- The lowest band of both end walls of a heated tank needs thermal insulation on the outside. One design should serve both ends.
- Datum: the tank's lengthwise centreline, the top of its floor, the outer face of the end wall.
- The band runs from the floor's edge, which stands out 12 mm at height 0, up to a stiffening belt at 265 mm. Insulation on the long sides begins 953 mm either side of the centreline.
- In this band, two heater sockets are already welded to each end wall: 75 mm across, 34 mm long, 905 mm behind the centreline, 105 and 205 mm up. A box spanner for the heaters works from the sockets' outer ends outward.
- The frame is standing by then, so the part is slid in along the wall from the front.
- Bath 70 °C, hall 20 °C, damp. The heaters give 63 kW.
- 24 a year, two to a machine.

Because the sockets are there first and the sheet arrives from the front, its two cut-outs are notches open to the rear edge, not holes. The sheet slides straight home round the sockets. Each notch is 81 mm wide with a round end, which leaves 3 mm about the 75 mm socket.

It is closed-cell EPDM foam, cut from 25 mm sheet and glued on. That thickness ends 9 mm short of the sockets' outer ends, so the heater spanner stays clear. It passes 80 W/m² (0.04 W/mK x 50 K / 0.025 m), about 40 W for this sheet of 0.5 m².

The outline is 1904 x 261 mm: 1 mm short of the long sides' insulation at each edge, and 2 mm clear of floor and belt. The sockets are at the rear on both ends, so the left sheet is the right one's mirror image. A flat sheet with square-cut edges can simply be turned over, and one piece does for both.

CAD program (CadQuery, mm):

```python
"""End insulation A."""

import cadquery as cq

G_TWO = 59.61
BELT = (100, 50, 3)
TANK_W = 1900
TANK_H = 1623
TANK_SHEET = 3
WALL_Y = TANK_W / 2 + TANK_SHEET
BELT_Z = (290, 590, 1020, TANK_H - TANK_SHEET - BELT[1] / 2)
SOCKET_Y = 905  # heaters and sensors lie along the rear wall, clear of the load
HEATER_Z = {1: (105, 205, 380, 480), -1: (105, 205, 380)}  # right and left wall
HEATER_SOCKET = (G_TWO, 75, 68, 34)  # thread, outside, spigot, length
FOAM = 25
FOAM_PLAY = 2
BANDS = list(zip((0, *(z + BELT[1] / 2 for z in BELT_Z)), (z - BELT[1] / 2 for z in BELT_Z)))
FRONT = "XZ"  # x across, y up, normal toward the viewer

band = 0
side = 1

low, high = BANDS[band]
wide = HEATER_SOCKET[1] + 3 * FOAM_PLAY
at = [(side * WALL_Y, z) for z in HEATER_Z[side] if low < z < high]

slots = (
    cq.Workplane(FRONT)
    .pushPoints(at)
    .slot2D(2 * (WALL_Y - SOCKET_Y) + wide, wide)
    .extrude(FOAM)
)

result = (
    cq.Workplane(FRONT)
    .center(0, (low + high) / 2)
    .rect(2 * WALL_Y - FOAM_PLAY, high - low - 2 * FOAM_PLAY)
    .extrude(FOAM)
    .cut(slots)
)
```
